A tailstock's feed screw runs parallel to its quill, 25 mm below. This piece ties the two together at the rear, so that the screw pushes and pulls the quill.

Datum is the quill's rear face, on its axis. The quill is 24.99 mm across, with a recess 18 mm wide and 3.5 mm deep and an M8 thread behind it. An M8 x 20 socket screw, head 13 mm wide and 8 mm high, comes from the rear. The feed screw turns in a bought bronze bush, 12 x 14 x 10 mm, between thrust washers 18 mm across that bear on both faces. The bush has an oil hole at mid-length, to be fed from the left.

Hard use gives 3.1 kN at the screw, either way. Fingers pass close behind, so the rear must be smooth. Quantity: 300 a year.

Pulling back is the worst case: 3.1 kN at 25 mm puts 78 N m into the section through the fixing screw. With the head sunk there, the stress is about 260 N/mm2. I choose 42CrMo4, which leaves a good margin, and mill it from flat bar.

The plate is 10 mm thick, the length of the bush. Its outline follows the 25 mm quill at the top and a 22 mm round foot below, leaving 4 mm of steel round the bush.

A 17.97 mm spigot, 3 mm long, centres it in the quill. The spigot also gives depth: the counterbore goes in 8.5 mm, hiding the head, and 4.5 mm of steel remains under it. The spigot and the bush hole are made in one set-up to hold their distance; the screw hole has 0.4 mm of play and locates nothing.

A countersunk 2 mm hole leads oil from the left edge to the bush.

The model, in build123d:

```python
"""Link. From the datum, x points down, y to the left and z forward into the quill."""

from math import sqrt
from build123d import *

BORE = 25
OIL_D = 2
OIL_MOUTH = 3.5
FEED_DROP, LINK_T, LINK_FOOT, LINK_SCREW = 25, 10, 22, 8
SPIGOT_D = 18
SPIGOT_L = 3
RUN_PLAY = 0.03
BUSH_D = 14
CLEAR = {4: 4.3, 6: 6.6, 8: 8.4, 10: 10.5}
CAP_ROOM = {6: 11, 8: 14}
EDGE = 0.5
LINK_SINK = LINK_SCREW + EDGE
UP = (Align.CENTER, Align.CENTER, Align.MIN)


def link_outline():
    with BuildSketch() as sketch:
        Circle(BORE / 2)
        with Locations((FEED_DROP, 0)):
            Circle(LINK_FOOT / 2)
        lean = (BORE - LINK_FOOT) / 2 / FEED_DROP
        corners = [(x + lean * d / 2, sqrt(1 - lean**2) * d / 2) for x, d in ((FEED_DROP, LINK_FOOT), (0, BORE))]
        Polygon(*corners, *((x, -y) for x, y in corners[::-1]), align=None)
    return sketch.face()


with BuildPart() as part:
    extrude(link_outline(), -LINK_T)
    chamfer(part.edges().group_by(Axis.Z)[0], EDGE)
    Cylinder((SPIGOT_D - RUN_PLAY) / 2, SPIGOT_L, align=UP)
    chamfer(part.edges().sort_by(Axis.Z)[-1], EDGE)
    with Locations((FEED_DROP, 0)):
        Hole(BUSH_D / 2)
    with Locations(Pos(FEED_DROP, LINK_FOOT / 2, -LINK_T / 2) * Rot(-90, 0, 0)):  # oil hole in the left edge
        CounterSinkHole(OIL_D / 2, OIL_MOUTH / 2, LINK_FOOT / 2, 90)
    with Locations(-Plane.XY.offset(-LINK_T)):
        CounterBoreHole(CLEAR[LINK_SCREW] / 2, CAP_ROOM[LINK_SCREW] / 2, LINK_SINK)

result = part.part
```
